- Inner wall of a wheelchair bay: covers frame, wheel and cables on the left.
- Datum: x forward from the front axle, y left from the mid-plane, z up from the road.
- Keep the bay clear to y = 340 behind x = −490, and to y = 310 ahead of x = −250.
- Frame faces to rest on: y = 357 at the rear post, fixing at (x −821, z 500); y = 321 at the drive plate, fixings at (−150, 215) and (−120, 310).
- Two bosses of the outer shell end at y = 357, at (−550, 842) and (−680, 842).
- The outer shell's rim is at y = 364.
- Floor top: z = 160.
- A frame tube runs along the side: inner face y = 357, top z = 170.
- Behind x = −676 the rear wheel's arm, a frame gusset (up to z = 310) and the ramp's crank (up to z = 300) need the room low down: leave the wall open there.
- A steel wall crosses at x = −60, with the drive ahead of it. It reaches out to y = 321 up to z = 332, and to y = 276 from there up to z = 590.
- An M12 sensor looks into the bay at (−975, 510).
- A hinged ramp closes the bay's rear. Shut, its sides stand at y = 346 from x = −970 rearward, and the sensor sees the left one.
- Chairs scrape it; people push with 300 N. Sun and rain. 200 a year.

This is a shallow panel about 1.2 m long and 0.7 m high. At 200 a year I vacuum form it from 3 mm ASA, then trim it on a router and drill it in a jig.

The bay face lies at y = 354 at the rear and sweeps smoothly to 318 in front. With the 3 mm wall, its back rests directly on the post and the drive plate, so these need no spacers. The smooth sweep also gives a passing chair no step to catch. The rear edge must give it none either. A notch right through the wall for the frame tube would leave a square-cut edge at x = −666, facing a chair that rolls in and standing 3 mm proud of the tube. So the turned edge is milled off from behind only, 0.2 mm into the wall's back: up to z = 175 at the tube, and over a length of 42 mm at the rear post. The rounding in front stays, and runs down to within 0.2 mm of the steel. On the slope between tube and post the turned edge stays whole. A trim along the outer shell's opening would pass up to 6 mm inside it, and leave another square edge facing the chair.

The edges along the shell's rim turn outward to meet it, with 3° of draft to release the tool and a 7 mm rounding. The front end, the head and the lower edge are trimmed flat. The lower edge ends 2 mm above the floor.

An opening up to z = 340 clears the steel wall by 8 mm above and 4 mm behind. Four 5.5 mm holes and a slot take the fixing screws, and a 12.5 mm hole takes the sensor. For a panel in the sun five round holes would be too tight: ASA grows about 83 × 10⁻⁶ per K more than steel, so 40 K over the 726 mm between post and drive plate makes 2.4 mm, and round holes would leave about 0.6 mm. The panel would bow. So the hole at the post is a slot of 5.5 × 10 mm that points at the drive plate's fixings. It leaves a 4.8 mm screw 2.6 mm each way, and a 15 mm washer goes under the screw's head. That screw is backed off a quarter turn after it seats: drawn tight, it would grip the panel, which would bow before it slid. Stiffness between the fixings under a 300 N push is to be tested.

CAD program (FreeCAD, mm):

```python
"""Liner left. X is forward, Y up and Z into the bay: the brief's y is -Z here, and its z is Y."""

import math
import FreeCAD as App
import Part
from FreeCAD import Vector

WALL = 3
DRAFT = 3
SKIRT = 12
SEAM = 0.19
RIM_Y = 364

LINER = [(-676, 120, 20), (300, 120, 20), (300, 296, 20), (110, 452, 280), (-105, 470, 300), (-549, 560, 12), (-502, 920, 14), (-700, 920, 14), (-838, 622, 14), (-893, 622, 14), (-922, 552, 14), (-1012, 552, 14), (-1012, 468, 14), (-778, 436, 20), (-676, 296, 90)]
LINER_Y, LINER_SWEEP, LINER_BOX, LINER_EDGE = (354, 318), (-490, -250), (186, 162, 866), 7
LINER_RELIEF = [(-64, 145, 0), (-64, 340, 12), (205, 340, 0), (205, 145, 0)]  # round the drive
LINER_NOTCH = [(-696, 145, 0), (-696, 175, 0), (-666, 175, 8), (-666, 145, 0)]  # clears the frame tube; the right liner needs it up to 240, for an actuator
POST_NOTCH = [(-842, 430, 0), (-842, 455, 6), (-800, 455, 6), (-800, 430, 0)]  # clears the rear post, with room for the panel's growth
NOTCH_GAP = 0.2  # both notches are milled from behind, this far into the wall's back; the rounded edge stays in front
POST_SLOT, SLOT_TURN = (10, 5.5), -19  # lets the panel grow; it points at the drive plate's fixings
UPRIGHT_SCREWS = (-550, -680)
UPRIGHT_SCREW_Z = 842
POST_X = -821
LINER_SCREWS, LINER_POST_Z, RAMP_SENSOR = [(-150, 215), (-120, 310)], 500, (-975, 510)  # the ramp's side covers the sensor only in the last degree of closing


def outline(corners, inset=0.0, height=0.0):
    """A closed wire within corners (x, y, radius), moved inward all round by inset."""
    spots = [Vector(c[0], c[1], height) for c in corners]
    area = sum(a.x * b.y - a.y * b.x for a, b in zip(spots, spots[1:] + spots[:1]))
    turn = math.copysign(1, area)
    ends, arcs = [], []
    for k, corner in enumerate(corners):
        come = (spots[k] - spots[k - 1]).normalize()
        go = (spots[(k + 1) % len(spots)] - spots[k]).normalize()
        angle = math.atan2(come.cross(go).z, come.dot(go))
        leftward = Vector(-come.y - go.y, come.x + go.x, 0).normalize()
        spot = spots[k] + leftward * (turn * inset / math.cos(angle / 2))
        radius = max(corner[2] - inset * turn * math.copysign(1, angle), 0) if corner[2] else 0
        run = radius * abs(math.tan(angle / 2))
        start, end = spot - come * run, spot + go * run
        ends.append((start, end))
        crest = spot + leftward * math.copysign(radius / math.cos(angle / 2) - radius, angle)
        arcs.append([Part.Arc(start, crest, end).toShape()] if run > 1e-6 else [])
    edges = []
    for k, arc in enumerate(arcs):
        edges += arc
        edges.append(Part.LineSegment(ends[k][1], ends[(k + 1) % len(ends)][0]).toShape())
    return Part.Wire(edges)


def prism(corners, height, amount):
    return Part.Face(outline(corners, 0, height)).extrude(Vector(0, 0, amount))


def pad(corners, face, edge, inset, rim=RIM_Y):
    """A drafted rise from the panel's rim up to a face, with a rounded edge."""
    lean = math.tan(math.radians(DRAFT))
    amount = 110
    low = outline(corners, inset - SKIRT * lean, rim - SKIRT)
    high = outline(corners, inset + (amount - SKIRT) * lean, rim - SKIRT + amount)
    rise = Part.makeLoft([low, high], True, True).common(face)
    # the top's faces are the only ones wholly above the rim; its border edges belong to just one of them
    top_edges = [e for f in rise.Faces if f.BoundBox.ZMin > rim for e in f.Edges]
    border = [e for e in top_edges if sum(e.isSame(g) for g in top_edges) == 1]
    return rise.makeFillet(edge - inset, border)


def liner_form(inset):
    """Z points into the bay, so heights are negative."""
    sweep = [(-1100, -LINER_Y[0], 0), (LINER_SWEEP[0], -LINER_Y[0], 600), (LINER_SWEEP[1] - 20, -LINER_Y[1], 500), (400, -LINER_Y[1], 0), (400, -420, 0), (-1100, -420, 0)]
    profile = outline(sweep, inset).rotated(Vector(0, 0, 0), Vector(1, 0, 0), 90)
    face = Part.Face(profile).extrude(Vector(0, 1000, 0))
    return pad(LINER, face, LINER_EDGE, inset, -RIM_Y)


def post_slot():
    length, width = POST_SLOT
    r = width / 2
    reach = length / 2 - r
    wire = Part.Wire([
        Part.Arc(Vector(reach, -r, 0), Vector(length / 2, 0, 0), Vector(reach, r, 0)).toShape(),
        Part.LineSegment(Vector(reach, r, 0), Vector(-reach, r, 0)).toShape(),
        Part.Arc(Vector(-reach, r, 0), Vector(-length / 2, 0, 0), Vector(-reach, -r, 0)).toShape(),
        Part.LineSegment(Vector(-reach, -r, 0), Vector(reach, -r, 0)).toShape(),
    ])
    slot = Part.Face(wire).extrude(Vector(0, 0, 20))
    slot.Placement = App.Placement(Vector(POST_X, LINER_POST_Z, -RIM_Y), App.Rotation(Vector(0, 0, 1), SLOT_TURN))
    return slot


def liner_screws():
    """The round holes; the post's screw has a slot."""
    return [*((x, UPRIGHT_SCREW_Z, LINER_Y[0], 5.5) for x in UPRIGHT_SCREWS), *((*spot, LINER_Y[1], 5.5) for spot in LINER_SCREWS)]


def make_liner_left():
    """Closes the side shell towards the bay, and its top edge is the sill and the hump over the wheel."""
    front, bottom, top = LINER_BOX
    liner = liner_form(0).cut(liner_form(WALL))
    liner = liner.common(Part.makeBox(front + 1100, top - bottom, RIM_Y - SEAM, Vector(-1100, bottom, SEAM - RIM_Y)))
    liner = liner.cut(prism(LINER_RELIEF, -RIM_Y - 1, 80))
    for notch in (LINER_NOTCH, POST_NOTCH):
        liner = liner.cut(prism(notch, -RIM_Y - 1, RIM_Y + 1 - LINER_Y[0] - WALL + NOTCH_GAP))
    liner = liner.cut(post_slot())
    for x, z, y, d in (*liner_screws(), (*RAMP_SENSOR, LINER_Y[0], 12.5)):
        liner = liner.cut(Part.makeCylinder(d / 2, 15, Vector(x, z, -y - 10)))
    return liner.removeSplitter()


result = make_liner_left()
Part.show(result)
```
